A steel cover keeps dropped objects off live terminals. Its body is an upside-down channel; this part closes one end and holds the cover down.

- Channel: 1.21 mm steel, 128.6 mm wide inside and 114.8 mm high under the roof.
- Each side of the channel has a large window that stops 17 mm short of the end.
- The cover stands on a bracket level with the channel's lower edge. The bracket is 102 mm wide and reaches 27 mm beyond the channel's end.
- An M6 screw with an 18 mm washer goes into the bracket on the centreline, 14 mm beyond the channel's end.
- The cover weighs about 0.9 kg and comes off for service, so the screw must be reached from above.
- Welded brackets may be out by up to 1 mm.
- 1,200 a year.

The screw lies outside the cover, so the end panel carries its own foot: a flange folded outward at the bottom, 26 mm long and 99 mm wide, which stays on the bracket. No separate clip is needed.

Three laps fold the other way, along both sides and the top, and are spot-welded inside the channel. They are 16 mm long, just short of the windows, so nothing shows or narrows the openings. The panel is laser cut and folded from the same 1.21 mm steel as the channel, since equal sheets spot-weld evenly. The side and top laps stop short of the corners, so the bends don't run into each other.

The screw hole is 8 mm for M6, which takes up the 1 mm error of the bracket. The washer's edge stays 5 mm from the panel, clear of the bend.

CAD program (CadQuery, mm):

```python
"""Hood end. Outer face at y = 0, flange toward -y; three laps toward +y are spot-welded inside the hood."""

import cadquery as cq

BEND_R = 2.5  # all steel sheet
HOOD_W, HOOD_L, HOOD_H, HOOD_T = 131, 266, 116, 1.21
END_W, END_H = HOOD_W - 2 * HOOD_T, HOOD_H - HOOD_T
FLANGE_W, FLANGE_L, SCREW_Y = 99, 26, 147
FLANGE_HOLE = 8
LAP_L = 16

root, x = HOOD_T + BEND_R, END_W / 2

# wall with the two side laps
sides = (
    cq.Workplane("XY", origin=(0, 0, root))
    .moveTo(-x, LAP_L)
    .lineTo(-x, root)
    .tangentArcPoint((root - x, 0), relative=False)
    .lineTo(x - root, 0)
    .tangentArcPoint((x, root), relative=False)
    .lineTo(x, LAP_L)
    .lineTo(x - HOOD_T, LAP_L)
    .lineTo(x - HOOD_T, root)
    .tangentArcPoint((x - root, HOOD_T), relative=False)
    .lineTo(root - x, HOOD_T)
    .tangentArcPoint((HOOD_T - x, root), relative=False)
    .lineTo(HOOD_T - x, LAP_L)
    .close()
    .extrude(END_H - 2 * root)
)

# wall with the top lap
top = (
    cq.Workplane("YZ")
    .moveTo(0, root)
    .lineTo(0, END_H - root)
    .tangentArcPoint((root, END_H), relative=False)
    .lineTo(LAP_L, END_H)
    .lineTo(LAP_L, END_H - HOOD_T)
    .lineTo(root, END_H - HOOD_T)
    .tangentArcPoint((HOOD_T, END_H - root), relative=False)
    .lineTo(HOOD_T, root)
    .close()
    .extrude(x - root, both=True)
)

# flange, bent out from the foot of the wall
flange = (
    cq.Workplane("YZ")
    .moveTo(-FLANGE_L, 0)
    .lineTo(-BEND_R, 0)
    .tangentArcPoint((HOOD_T, root), relative=False)
    .lineTo(HOOD_T, LAP_L)
    .lineTo(0, LAP_L)
    .lineTo(0, root)
    .tangentArcPoint((-BEND_R, HOOD_T), relative=False)
    .lineTo(-FLANGE_L, HOOD_T)
    .close()
    .extrude(FLANGE_W / 2, both=True)
)

screw_hole = (
    cq.Workplane("XY")
    .center(0, HOOD_L / 2 - SCREW_Y)
    .circle(FLANGE_HOLE / 2)
    .extrude(HOOD_T)
)

result = sides.union(top).union(flange).cut(screw_hole)
```
